50,000 of these pinions a year drive the output wheel of a model servo, an aluminium gear with 31 teeth of module 0.5, 20° pressure angle and −0.45 profile shift, 10.75 mm away and 3.6 mm high. Taking that wheel's lower face as zero, a steel wheel with a 6.5 mm H6 bore sits on the pinion from 3.95 to 5.95 mm and brings in 0.29 N m at stall, and neighbours on the same axis leave free height from −0.05 to 6.15 mm. The pinion turns at up to 184 rpm on a fixed, ground 2 mm pin in grease, and its teeth push with 86 N, while the steel wheel adds 41 N to the pin in the same direction.

A centre distance of 10.75 mm at module 0.5 makes 43 teeth in all, so 12 here. A shift of +0.45 matches the wheel and clears the undercut that 12 teeth would otherwise have.

Each of these teeth works 2.6 times as often as one on the wheel, and the bore is a plain bearing. So the part is turned and hobbed from 16MnCr5, then case-hardened. The bore is 2.02 mm, and the bearing pressure is (86 + 41) / (2 × 5.95) = 11 MPa.

The teeth run the whole 5.95 mm length, so one hobbing pass cuts them. Over the last 2 mm they are turned down from 7.45 to 6.53 mm. This stub presses into the steel wheel, 0.03 mm over its bore, and the shoulder sets the wheel's height. Backlash of 0.03 mm comes off this pinion, so the softer aluminium teeth keep their full thickness.

CAD program (CadQuery, mm):

```python
"""Pinion 3, drawn upside down: its stub stands on z = 0, which is 5.95 above the output wheel's lower face in the servo.

WHEEL_Z, PINION_Z and HUB_Z are heights from the servo's underside, where that face is at 26.15.
"""

import math
import cadquery as cq

CHAMBER_WIDTH = 16.5
STAGES = [(0.3, 9, 45, 0.45, 1.2), (0.3, 11, 49, 0.35, 1.4), (0.4, 10, 35, 0.45, 2), (0.5, 12, 31, 0.45, 3.6)]  # modules of stock hobs
PRESSURE_ANGLE = 20
BACKLASH = [(0, 0.05), (0, 0.04), (0, 0.04), (0.03, 0)]
TIP_STEP, WALL_GAP = 0.05, 0.3  # outside diameters are rounded to this step, and keep this far off the chamber's wall
WHEEL_Z = [22.75, 24.35, 30.1, 26.15]  # underside of each stage's wheel
PINION_Z = [(22.2, 24.3), (22.75, 26.1), (27.45, 32.1), (26.15, 32.1)]
WHEEL_BORES, STUB_PRESS = [3.5, 4.5, 6.5], 0.03  # a pinion's shortened teeth are pressed into its wheel and bed into the bore
HUB_Z = 29.55
PIN_BORES = [2.03, 2.02, 2.02]  # the pins are stock dowels, so the play is in the greased bores; pressing closes them by about 0.01
BREAK, LEAD_IN = 0.1, 0.3


def tip_d(module, teeth, shift):
    return round(min(TIP_STEP * round(module * (teeth + 2 + 2 * shift) / TIP_STEP), CHAMBER_WIDTH - 2 * WALL_GAP), 2)


def pinion_teeth(stage):
    module, teeth, _, shift, _ = STAGES[stage]
    return module, teeth, shift


def tooth_gaps(module, teeth, shift, backlash, length):
    """The gaps of an involute spur gear, the first one on +x."""
    alpha, pitch_r = math.radians(PRESSURE_ANGLE), module * teeth / 2
    base_r, root_r, out_r = pitch_r * math.cos(alpha), pitch_r + module * (shift - 1.25), pitch_r + module * (shift + 1.1)
    involute = lambda a: math.tan(a) - a
    at_pitch = (module * (math.pi / 2 - 2 * shift * math.tan(alpha)) + backlash) / (2 * pitch_r)

    def flank(r, side):
        turn = at_pitch + involute(math.acos(min(base_r / r, 1))) - involute(alpha)
        return r * math.cos(turn), side * r * math.sin(turn)

    start_r = max(base_r, root_r) if base_r - root_r > 0.02 else root_r
    mid_r = (start_r + out_r) / 2
    gap = cq.Workplane("XY").moveTo(*flank(root_r, -1))
    if start_r > root_r:
        gap = gap.lineTo(*flank(start_r, -1))
    gap = (
        gap.threePointArc(flank(mid_r, -1), flank(out_r, -1))
        .lineTo(out_r + module, 0)
        .lineTo(*flank(out_r, 1))
        .threePointArc(flank(mid_r, 1), flank(start_r, 1))
    )
    if start_r > root_r:
        gap = gap.lineTo(*flank(root_r, 1))
    gap = gap.close().extrude(length).val()
    return cq.Workplane("XY").polarArray(0, 0, 360, teeth).eachpoint(lambda loc: gap.moved(loc))


def pinion_sizes(stage):
    """Outside diameter, length, and the diameter and length of the stub that goes into the wheel."""
    low, high = PINION_Z[stage]
    stub = [WHEEL_Z[0] + STAGES[0][4] - low, HUB_Z - low, high - WHEEL_Z[2]][stage - 1]
    return tip_d(*pinion_teeth(stage)), round(high - low, 2), WHEEL_BORES[stage - 1] + STUB_PRESS, round(stub, 2)


stage = 3

d, length, stub_d, stub = pinion_sizes(stage)
r0, r1, r2 = PIN_BORES[stage - 1] / 2, stub_d / 2, d / 2
pinion = (
    cq.Workplane("XZ")
    .polyline([(r0 + BREAK, 0), (r1 - LEAD_IN / 2, 0), (r1, LEAD_IN), (r1, stub), (r2, stub),
               (r2, length - BREAK), (r2 - BREAK, length), (r0 + BREAK, length), (r0, length - BREAK), (r0, BREAK)])
    .close()
    .revolve(360, (0, 0, 0), (0, 1, 0))
    .cut(tooth_gaps(*pinion_teeth(stage), BACKLASH[stage][0], length))
)

result = pinion
```
